Between a robot's tool face and its laser scanner stands a short stem, and this part is its lowest member. It joins a 63 mm disc below to a 60 mm tube above, whose faces are 49 mm apart; each face may be slotted 2 mm deep to keep the part from turning. Two M5 x 16 screws come through a 4 mm floor at each end, in the stem's middle plane: 7 mm to either side of the axis below, and 6 and 7 mm above. Four M6 screws with 10 mm heads hold the disc, on a 50 mm circle at 45° to that plane, and must go in with this part already fitted. If the scanner hits something, the wrist can push with 56 N m. 25 a year.

Access to the M6 screws settles the thickness. Their heads leave 2 x (17.7 - 5) = 25.4 mm between them, so I make the neck 22 mm thick and the screws pass on either side.

The neck is milled in outline from 6061-T6 flat bar. It is 53 mm high, so 2 mm of each end stands in a slot. The slots take the twist; bending across the neck pulls each screw with up to 56 / (2 x 0.011) = 2,500 N.

A post 26 mm wide carries the load. Across its thickness the modulus is 26 x 22² / 6 = 2,097 mm³, so 56 N m gives 27 MPa. A bowed brace runs beside it round an open window and widens the upper seat; I do not count on it for strength.

The M5 threads are 14 mm deep for 12 mm of screw. They lie in the middle of the thickness, where bending hardly stresses the metal.

The model, in build123d:

```python
"""Head neck. z runs up from the robot's tool face: the disc's upper face is at 11, the tube's lower face at 60."""

from typing import NamedTuple
from build123d import *

PITCH = {2: 0.4, 2.5: 0.45, 3: 0.5, 4: 0.7, 5: 0.8, 6: 1, 8: 1.25, 12: 1.75}
ADAPTER_T, NECK_END, NECK_T, NECK_KEY = 11, 60, 22, 2  # the neck stands in a slot at each end
NECK_FOOT, NECK_TOP = ADAPTER_T - NECK_KEY, NECK_END + NECK_KEY
NECK_SIDE = [(14, NECK_FOOT), (14, NECK_TOP), (-28, NECK_TOP), (-32, 42, 40), (-14, 17, 7), (-14, NECK_FOOT)]  # a post, and a bowed brace beside it
NECK_WINDOW = [(-12, 21, 2.5), (-12, 55, 4), (-25, 55, 4), (-26.5, 43, 20)]
NECK_SCREWS, NECK_SCREW_GRIP = ((-7, 7), (-6, 7)), 12  # in its foot and in its top
DOWN = (Align.CENTER, Align.CENTER, Align.MAX)
Z = Vector(0, 0, 1)


def frame(origin, z, x=None):
    return Plane(origin, x_dir=x, z_dir=z).location


def rounded(points, plane=Plane.XY):
    """A sketch through corners (x, y) or (x, y, radius), taken anticlockwise."""
    with BuildSketch(plane) as sketch:
        Polygon(*[p[:2] for p in points], align=None)
        for x, y, radius in (p for p in points if len(p) > 2 and p[2]):
            fillet(sketch.vertices().sort_by_distance((x, y, 0))[0], radius)
    return sketch.sketch


class Holes(NamedTuple):
    """A pattern of like holes: spots are (mouth, direction); a tapped hole has its major diameter over the thread's length."""
    spots: list
    d: float
    depth: float
    thread: float = 0
    sink: float = 0
    reamed: bool = False
    fine_pitch: float = 0


def drill(*patterns):
    """Cuts hole patterns in the part being built."""
    for holes in patterns:
        with Locations(*[frame(at, -way) for at, way in holes.spots]):
            Cylinder(holes.d / 2, holes.thread or holes.depth, align=DOWN, mode=Mode.SUBTRACT)
            if 0 < holes.thread < holes.depth:
                Cylinder((holes.d - PITCH[holes.d]) / 2, holes.depth, align=DOWN, mode=Mode.SUBTRACT)
            if holes.sink:
                Cone(holes.d / 2, holes.sink / 2, (holes.sink - holes.d) / 2, align=DOWN, mode=Mode.SUBTRACT)


NECK_THREADS = [Holes([(Vector(x, 0, z), way) for x in row], 5, NECK_SCREW_GRIP + 5, thread=NECK_SCREW_GRIP + 2) for row, z, way in zip(NECK_SCREWS, (NECK_FOOT, NECK_TOP), (Z, -Z))]

with BuildPart() as neck:
    extrude(rounded(NECK_SIDE, Plane.XZ), NECK_T / 2, both=True)
    extrude(rounded(NECK_WINDOW, Plane.XZ), NECK_T, both=True, mode=Mode.SUBTRACT)
    drill(*NECK_THREADS)

result = neck.part
```
